A welding table stands on four 30 mm square legs, 680 mm high. Along its length the legs are 640 mm apart, face to face. These rails join them in pairs, two at floor level and two directly under the top sheet.

The upper pair carries the fixtures. The worst case is 100 kg standing across the middle of both rails, so 490 N on each. The top sheet lies on the rails and the leg ends, and all have to finish level with each other.

The table sees spatter, splashed water and daily wiping, and it gets no paint, because spatter would burn it. Make all four rails of a table the same. That is 1,600 a year.

Bare metal that gets wet and wiped every day points to stainless steel, here 304. A length of square tube, sawn square at both ends, needs no other work before it is welded between the legs.

I take 30 × 30 mm with a 1.5 mm wall. The faces then line up with the legs, and the top sheet finds one level. The rail is 640 mm long and fits between the legs without notches.

With 490 N in the middle the bending moment is 490 × 640 / 4 = 78,400 N mm. The tube's section modulus is 1,550 mm³, so the stress is 51 MPa, about a quarter of the yield strength. It sags about 0.6 mm if the ends are taken as free to tilt, and less once they are welded. The lower rails carry less, but one length for all four keeps sawing and stock simple.

The model, in CadQuery:

```python
"""Table long rail."""

import cadquery as cq

TABLE = (700, 650, 680)
TABLE_TUBE = 30
TABLE_WALL = 1.5

TABLE_BARS = {"leg": TABLE[2], "long rail": TABLE[0] - 2 * TABLE_TUBE, "short rail": TABLE[1] - 2 * TABLE_TUBE}
name = "long rail"

result = (
    cq.Workplane("XY")
    .rect(TABLE_TUBE, TABLE_TUBE)
    .rect(TABLE_TUBE - 2 * TABLE_WALL, TABLE_TUBE - 2 * TABLE_WALL)
    .extrude(TABLE_BARS[name])
)
```
